- When a switch box is offered up to an overhead busway outlet, this part must find the outlet before any electrical contact enters.
- Datum: the centre of the outlet's guide slot, at the duct face. The slot is 3 mm across the duct and 22 mm along it.
- The longest contact reaches 36 mm behind the duct face. There is 45 mm of free depth.
- The part hangs from the box's steel floor, whose underside is 22 mm off the duct face. Toward the box's edge the floor is flat for 17.5 mm from the slot's centre. On the other side an opening begins after 6 mm.
- Until the fixing screws are in, the box may hang on it: 7.5 kg x 9.81 = 74 N at the duct face, in the slot's narrow direction.
- Dry indoor use; 1,500 needed a year.

The slot is narrow and long, so the finger is a flat blade with a flange at its root: one strip of 2 mm S355, laser-cut and bent once. The flange is welded under the floor, and the part is powder-coated with the box.

- **Length:** 65 mm from the floor, so the tip is 43 mm behind the duct face. That is 7 mm ahead of the longest contact and 2 mm short of the free depth. The 6 mm corners are inside the slot before that contact enters, and the box is then at most 1 mm out along the duct. A 60 mm finger would lead by only 2 mm: the blade would be 12 mm wide at the duct face, and the box could still be 5 mm out.
- **Blade:** 2 x 20 mm, with 0.5 mm free on each face and 1 mm at each edge before coating.
- **Tip:** both corners are cut back 6 mm, leaving 8 mm. It enters the 22 mm slot even when the box is 7 mm out along the duct.
- **Flange:** turned toward the box's edge and 17 mm long, because the other way it would run over the opening.

If the box hangs on the blade, 74 N x 22 mm over 13.3 mm³ is 122 MPa, about a third of the steel's yield.

The part in CadQuery (millimetres):

```python
"""Guide finger.

The origin is on the underside of the box's floor, 22 mm off the duct face and in line
with the slot's centre. -Z points into the duct, -X toward the box's edge.
"""

import cadquery as cq

MID = 2
FLOOR = 65  # the box's underside, above the tip of the guide finger

RADIUS = 1.5 * MID  # bend radius of the middle line

finger = (
    cq.Workplane("XZ")
    .moveTo(-17, 0)
    .lineTo(-RADIUS, 0)
    .tangentArcPoint((MID / 2, -MID / 2 - RADIUS), relative=False)
    .lineTo(MID / 2, -FLOOR)
    .lineTo(-MID / 2, -FLOOR)
    .lineTo(-MID / 2, -MID / 2 - RADIUS)
    .tangentArcPoint((-RADIUS, -MID), relative=False)
    .lineTo(-17, -MID)
    .close()
    .extrude(10, both=True)
    .faces("<Z")
    .edges("|X")
    .chamfer(6)
)

result = finger
```
